We need a guard over the rear drive pinion of the bridge, to keep fingers and board dust away. The datum is the middle of the pinion's outer face, on the shaft's axis; "outward" is away from the bridge's middle.

The pinion is 64 mm across and reaches 22 mm inward. Behind it a clamping nut, 36 mm across flats, ends 36 mm inward. The 25 mm shaft runs on through both ends and is already in place when the guard goes on. The rack's tooth tips are 28 mm below the axis. A steel plate, its top 1 mm above the axis, begins 45 mm to one side; it has two M6 threads 54 and 74 mm from the axis on that side, 26 mm outward. The guard carries no load. Twelve a year.

The shaft can't be withdrawn, so the guard has to drop on from above. I make it an arch of 38 mm outer radius with straight sides, open below, and a slot 29 mm wide in its outer face lets it pass over the shaft. It stops 4 mm above the rack's teeth.

Inside, a 35 mm radius leaves 3 mm round the pinion, and a 25 mm radius clears the nut's corners by 4. The hood ends 40 mm inward, 4 past the nut. An ear 6 mm thick reaches sideways onto the steel plate and takes two M6 screws.

Since it goes on from above, the hood can't close under the shaft, and alone it doesn't keep fingers out at its inward end. The rack stops 23 mm inward, and past it the hood is open below: a fingertip can come up under the nut to where pinion and rack run together, a gap still 8 mm high at the edge of the 50 mm opening. So I ask the bridge's designer for a second piece, an angle of PA12 3 mm thick and 76 wide, put on from below once the hood is in place. An M4 x 12 screw goes up into each leg, 31.5 mm to either side of the axis and 32.5 mm inward. Its foot lies under both legs from 25 to 40 mm inward; its upright covers the end face up to the axis, with a slot 29 mm wide for the shaft. That leaves 2 mm between foot and rack. Above the axis the end stays open, but there the nut leaves at most 7 mm round it, too little for a finger.

Nor does the hood keep fingers out at its outer end. Under the shaft its slot leaves an opening 29 mm wide and 15.5 high down to the rack, and the teeth run together 4.5 mm behind it. Here I ask for a third piece, an angle of 1 mm steel sheet, also put on from below. Its upright lies on the outer face from the hood's lower edge up to the axis, as wide as the hood, with a slot 29 mm wide, open at the top, for the shaft. Its flange lies under the block that joins the ear to the arch, with two M4 x 10 screws up into that block, 24.5 and 33.5 mm from the axis and 10.25 mm outward. The sheet has to be thin, since the runway's end stops come within 2.5 mm of the outer face; it passes them by 1.5.

The model below is the hood, with the four holes for these screws. They are sintered at 3.3 mm, 12 deep, and tapped M4; each screw enters 9 mm. The bridge must not run until both closing pieces are on.

Arch, stepped room and offset ear would be several pieces in sheet metal, and twelve a year don't pay for a mould. Sintered PA12 gives it in one piece without tooling. It is tough enough for a knock.

The part in FreeCAD (millimetres):

```python
"""Rear hood."""

import FreeCAD as App
import Part
from FreeCAD import Vector

PY = Vector(0, 1, 0)
PZ = Vector(0, 0, 1)
NZ = Vector(0, 0, -1)


def pair(half, middle=0):
    return [middle - half, middle + half]


def grid(xs, ys):
    return [(x, y) for x in xs for y in ys]


T19 = 19.05
CORE = {4: 3.3, 5: 4.2, 6: 5, 8: 6.8, 10: 8.5, 12: 10.2, 16: 14}
CLEAR = {4: 4.5, 5: 5.5, 6: 6.6, 8: 9, 10: 11, 12: 13.5, 16: 18}
LOCK_L = 36
TUBE = 203.2
FRONT_Y = -770
RUNWAY_Z = 2200
RUNWAY_TOP = RUNWAY_Z + TUBE
SEAT_T = 9.525
RACK_IN = 116
GUIDE_25 = 36
MODULE = 2
TEETH = 30
RACK_LINE = 22
PINION_R = MODULE * TEETH / 2
PINION_FACE = 22
X_SEAT_TOP = RUNWAY_TOP + SEAT_T
SHAFT_OUT = 160  # the cross shaft lies left of the bridge
SHAFT_Z = X_SEAT_TOP + RACK_LINE + PINION_R
SHAFT_Y = FRONT_Y + RACK_IN - PINION_FACE / 2
SKIM = 2
FOOT_Z = X_SEAT_TOP + GUIDE_25 - SKIM
BRIDGE_Z = FOOT_Z + T19
HOOD_SCREWS = grid(pair(10, -96), [79])
HOOD_EAR = 6
HOOD_LOW, HOOD_SEAT = 4 + MODULE - PINION_R, BRIDGE_Z - SHAFT_Z
# For the two pieces that close the rear hood under the shaft: in its legs, and in the block beside its ear
CLOSING_SCREWS = [(x, -32.5, HOOD_LOW) for x in pair(31.5)] + [(x, 10.25, HOOD_SEAT) for x in pair(4.5, 29)]


def block(xs, ys, zs):
    return Part.makeBox(xs[1] - xs[0], ys[1] - ys[0], zs[1] - zs[0], Vector(xs[0], ys[0], zs[0]))


def drill(shape, d, depth, points, way):
    return shape.cut([Part.makeCylinder(d / 2, depth, Vector(*p), way) for p in points])


def arch(r, start, end, low):
    """A round top on straight legs down to low, from start to end along y."""
    left, right = Vector(-r, start, 0), Vector(r, start, 0)
    foot_left, foot_right = Vector(-r, start, low), Vector(r, start, low)
    outline = Part.Wire([
        Part.LineSegment(foot_left, left).toShape(),
        Part.Arc(left, Vector(0, start, r), right).toShape(),
        Part.LineSegment(right, foot_right).toShape(),
        Part.LineSegment(foot_right, foot_left).toShape(),
    ])
    return Part.Face(outline).extrude(PY * (end - start))


def make_front_hood():
    """Over an X pinion, to 4 above the rack; its origin is the middle of the pinion's outer face"""
    low, seat, face_in = HOOD_LOW, HOOD_SEAT, SHAFT_Y - FRONT_Y
    hood = arch(38, -4.5, LOCK_L + 4, low)
    for r, start, end in ((35, -1.5, PINION_FACE + 2), (25, 0, LOCK_L + 4), (14.5, -4.5, 0)):
        hood = hood.cut(arch(r, start, end, low))
    hood = hood.multiFuse([
        block((20, 38), (-16, -4.5), (seat, seat + 15)),
        block((20, 83), (-36, -16), (seat, seat + HOOD_EAR)),
    ]).removeSplitter()
    return drill(hood, CLEAR[6], HOOD_EAR, [(x + SHAFT_OUT, y - face_in, seat + HOOD_EAR) for x, y in HOOD_SCREWS], NZ)


front = make_front_hood()
rear = front.mirror(Vector(0, 0, 0), PY)
result = drill(rear, CORE[4], 12, CLOSING_SCREWS, PZ)  # tapped M4 after sintering

Part.show(result)
```
